Two of these connect the slides of an air gripper to the bars that hold a quartz pot.

- Datum: the gripper's centre, in the top face of the slides. Distances run outward along the slide's travel, and up.
- Each slide's top is 22 mm wide, from 20 to 92 mm out. It has M6 threads at 30 and 48 mm, and 4 mm dowel holes at 39 mm, 6.5 mm to either side.
- The bar is 14 mm thick. Its underside lies 44 mm up and its back edge 84.6 mm out. It is screwed down by two M5 at 75.6 mm out, 9 mm to either side, and has an M5 thread in the middle of its back edge.
- The pot pushes outward with 300 N, 124 mm up.
- Wet quartz dust; low mass wanted.
- 400 a year.

An L-shaped block of 6061-T6 is light and can be milled in profile from one side. Standing up, it then gets its ledge, whose inner corner must be square for the bar, and all holes but the lip's, which is drilled from behind. It is 32 mm wide.

The foot is 12 mm thick and lies along the slide. If it carried the whole moment, 300 N × 118 mm over 530 mm³ at a counterbore would give 67 MPa, far below yield. The upright is 23 mm thick, with a 7 mm radius in the corner.

At 44 mm up I cut a ledge for the bar and leave a lip 6 mm thick behind it. The pot's push goes through the bar's back edge into this lip, so the two M5 screws needn't hold it by friction. A third screw through the lip draws the bar against it.

Two counterbored M6 holes fix the foot. The 4 mm dowel holes are both round, held to 0.02 mm in position; an occasional jaw may need one eased to suit its slide.

The part in FreeCAD (millimetres):

```python
"""Jaw."""

import math
import FreeCAD as App
import Part
from FreeCAD import Vector

PITCH = {3: 0.5, 4: 0.7, 5: 0.8, 6: 1, 8: 1.25, 10: 1.5, 12: 1.75, 16: 2, 20: 2.5}
CLEARANCE = {3: 3.4, 4: 4.5, 5: 5.5, 6: 6.6, 8: 9, 10: 11, 12: 13.5, 16: 17.5, 20: 22}

JAW_REACH = 44
BAR_THICKNESS = 14
POT_D = 195
SLEEVE_D = 13
PIN_SPREAD = 77
PIN_HEIGHT = math.sqrt(((POT_D + SLEEVE_D) / 2 - 0.2) ** 2 - PIN_SPREAD ** 2)  # how far out the bar's two gripping pins stand; their soft sleeves give 0.2 on the pot
JAW_HOLES = [(0, 30), (0, 48)]
JAW_DOWELS = [(-6.5, 39), (6.5, 39)]
BAR_BACK, JAW_LIP = 15, 6
JAW_BAR_HOLES = [(-9, PIN_HEIGHT + 6), (9, PIN_HEIGHT + 6)]


def bore(x, y, top, d, depth):
    """A vertical cutter that goes depth below top and stands 0.5 above it."""
    return Part.makeCylinder(d / 2, depth + 0.5, Vector(x, y, top - depth))


def tapped(x, y, top, size, depth):
    """The cutters of a blind tapped hole: the thread, its pilot drill and the drill's point."""
    pilot_drill = size - PITCH[size]
    pilot_depth = depth + 2 * PITCH[size]
    r = pilot_drill / 2
    point = 0.36 * r
    return [
        bore(x, y, top, size, depth),
        bore(x, y, top, pilot_drill, pilot_depth),
        Part.makeCone(0, r, point, Vector(x, y, top - pilot_depth - point)),
    ]


JAW_BACK, JAW_TIP = PIN_HEIGHT + BAR_BACK + JAW_LIP, JAW_REACH + BAR_THICKNESS
JAW_WIDTH = 32

# The outline, with a radius of 7 in its inner corner
x = -JAW_WIDTH / 2
front, foot, radius = PIN_HEIGHT - 2, 12, 7
arc_start = Vector(x, front - radius, foot)
arc_middle = Vector(x, front - radius + radius * math.sqrt(0.5), foot + radius - radius * math.sqrt(0.5))
arc_end = Vector(x, front, foot + radius)
lines = Part.makePolygon([
    arc_end,
    Vector(x, front, JAW_TIP),
    Vector(x, JAW_BACK, JAW_TIP),
    Vector(x, JAW_BACK, 0),
    Vector(x, 20, 0),
    Vector(x, 20, foot),
    arc_start,
])
arc = Part.Arc(arc_start, arc_middle, arc_end).toShape()
part = Part.Face(Part.Wire(lines.Edges + [arc])).extrude(Vector(JAW_WIDTH, 0, 0))

# The ledge for the bar runs across the whole width
JAW_LEDGE = Part.makeBox(56, 23, BAR_THICKNESS, Vector(-28, PIN_HEIGHT + BAR_BACK - 23, JAW_REACH))
cutters = [JAW_LEDGE]

for x, y in JAW_HOLES:
    cutters.append(bore(x, y, 12, CLEARANCE[6], 13))
    cutters.append(bore(x, y, 12, 11, 6.5))  # counterbore

for x, y in JAW_DOWELS:
    cutters.append(bore(x, y, 12, 4, 13))

for x, y in JAW_BAR_HOLES:
    cutters += tapped(x, y, JAW_REACH, 5, 14)

JAW_LIP_HOLE = Part.makeCylinder(
    CLEARANCE[5] / 2, JAW_LIP + 1.5,
    Vector(0, JAW_BACK - JAW_LIP - 1, JAW_REACH + BAR_THICKNESS / 2), Vector(0, 1, 0))
cutters.append(JAW_LIP_HOLE)

for cutter in cutters:
    part = part.cut(cutter)

result = part.removeSplitter()
Part.show(result)
```
